When the propeller of a toy quadcopter is taken off, its rotor shaft must not drop out of the bearings. A collar above the upper bearing prevents this.

- The shaft is plain steel, 1.96 mm in diameter, and the collar turns with it at up to 5,100 rpm.
- Below is a bronze bush, 5 mm outside and 2 mm bore, on whose top face the collar rests when the rotor is not lifting.
- Above, 1.1 mm from the bush's face, the propeller's hub begins.
- It carries the hanging rotor, about 3 g, plus the shock of landings.
- It is pushed on from the shaft's tip, over two flats.
- 400,000 a year.

The gap between bush and propeller sets the length at 1.1 mm. The outside is 4.2 mm, so the collar stays within the bush's 5 mm face and rubs on bronze only.

It is moulded in acetal, which slides on the bush without grease.

There is no shoulder or groove on the shaft to hold it, so it has to grip. The bore is 2.06 mm, with six ribs, each 0.3 mm wide, that stand at 1.86 mm. They crush by 0.05 mm a side on the 1.96 mm shaft, which tolerates more scatter in the moulding than a plain press fit in so short a ring. A lead-in at one end guides it onto the tip. The static load is only 0.03 N; the grip under landing shocks is to be tested.

CAD program (build123d, mm):

```python
"""Spacer. A collar that grips the shaft, which so stays in its bushes without a propeller."""

import math
from build123d import *

SEAT_PLAY, RIB_PRESS, CRUSH_RIB = 0.1, 0.1, 0.3
LEAD_IN = 0.4
SHAFT_D = 2
SHAFT_PLAY = 0.04
JOURNAL_D = SHAFT_D - SHAFT_PLAY  # the shaft itself, with play in the bush's 2 mm bore
SPACER_D, SPACER_L = 4.2, 1.1
UP = (Align.CENTER, Align.CENTER, Align.MIN)


def ribbed_seat(d, mouth, end, ribs=range(0, 360, 60)):
    """The room for a round part along z: a bore with crush ribs at the given angles, and a lead-in at its mouth."""
    way = math.copysign(1, end - mouth)
    with BuildPart() as seat:
        with BuildSketch(Plane.XY.offset(mouth)):
            Circle((d + SEAT_PLAY) / 2)
            with Locations(*[Rot(0, 0, angle) for angle in ribs]):
                Rectangle(d, CRUSH_RIB, align=(Align.MIN, Align.CENTER), mode=Mode.SUBTRACT)
            Circle((d - RIB_PRESS) / 2)
        extrude(amount=end - mouth)
        with Locations(Plane((0, 0, mouth), x_dir=(1, 0, 0), z_dir=(0, 0, way))):
            Cone(d / 2 + LEAD_IN / 2, d / 2 - RIB_PRESS, LEAD_IN, align=UP)
    return seat.part


def spacer_seat():
    return ribbed_seat(JOURNAL_D, 0, SPACER_L)


with BuildPart() as spacer:
    Cylinder(SPACER_D / 2, SPACER_L, align=UP)
    add(spacer_seat(), mode=Mode.SUBTRACT)

result = spacer.part
```
